Where a battery socket passes through the rear wall of a drone's electronics bay, the gap must be closed against hosing and spray mist. The wall is 2.5 mm thick, leans 1.5°, and has a 29 mm hole. The socket's round barrel, 24 mm across, runs level through its middle. Each time a heavy pack lands on it the barrel shifts slightly, and it must not rub on the metal. The seal goes in from outside, before the socket is pushed through from the same side. With two sockets on a machine, 10,000 are needed a year.

The ring-shaped gap is 2.5 mm wide, and a soft sleeve that is thicker than this seals on both faces without glue. EPDM stands weather and water, and pressing it in a shut mould gives the collar and taper at once.

The bore is 23.4 mm, so it stretches 2.5% over the barrel. The outside tapers from 30.2 mm behind the collar to 29.7 mm at the tip, which eases it into the 29 mm hole. The free wall is thus 3.2 to 3.4 mm and is squeezed by a fifth or more. That leaves rubber in contact all round when the barrel shifts or the wall leans.

The sleeve is 3 mm long, just through the wall. A collar 1.5 mm thick and 2 mm proud stops it outside, and its flared mouth guides the barrel in.

CAD program (FreeCAD, mm):

```python
"""Socket bush. Seals a battery socket in the rear wall"""

import FreeCAD as App
import Part
from FreeCAD import Vector

STRETCH = 0.025  # How far rubber is stretched onto a seat, or squeezed into a hole
SOCKET_D = 24
SOCKET_HOLE = 29


def turned(profile):
    """Revolves an outline of (r, z) about z."""
    points = [Vector(r, 0, z) for r, z in profile]
    face = Part.Face(Part.makePolygon(points + points[:1]))
    return face.revolve(Vector(0, 0, 0), Vector(0, 0, 1), 360)


hole = SOCKET_HOLE
bore = SOCKET_D * (1 - STRETCH)
length = 3

r = hole * (1 + STRETCH) / 2
bush = turned([(bore / 2 + 1, -1.5), (r + 2, -1.5), (r + 2, 0), (r + 0.25, 0), (r, length), (bore / 2, length), (bore / 2, 0)])

result = bush
Part.show(result)
```
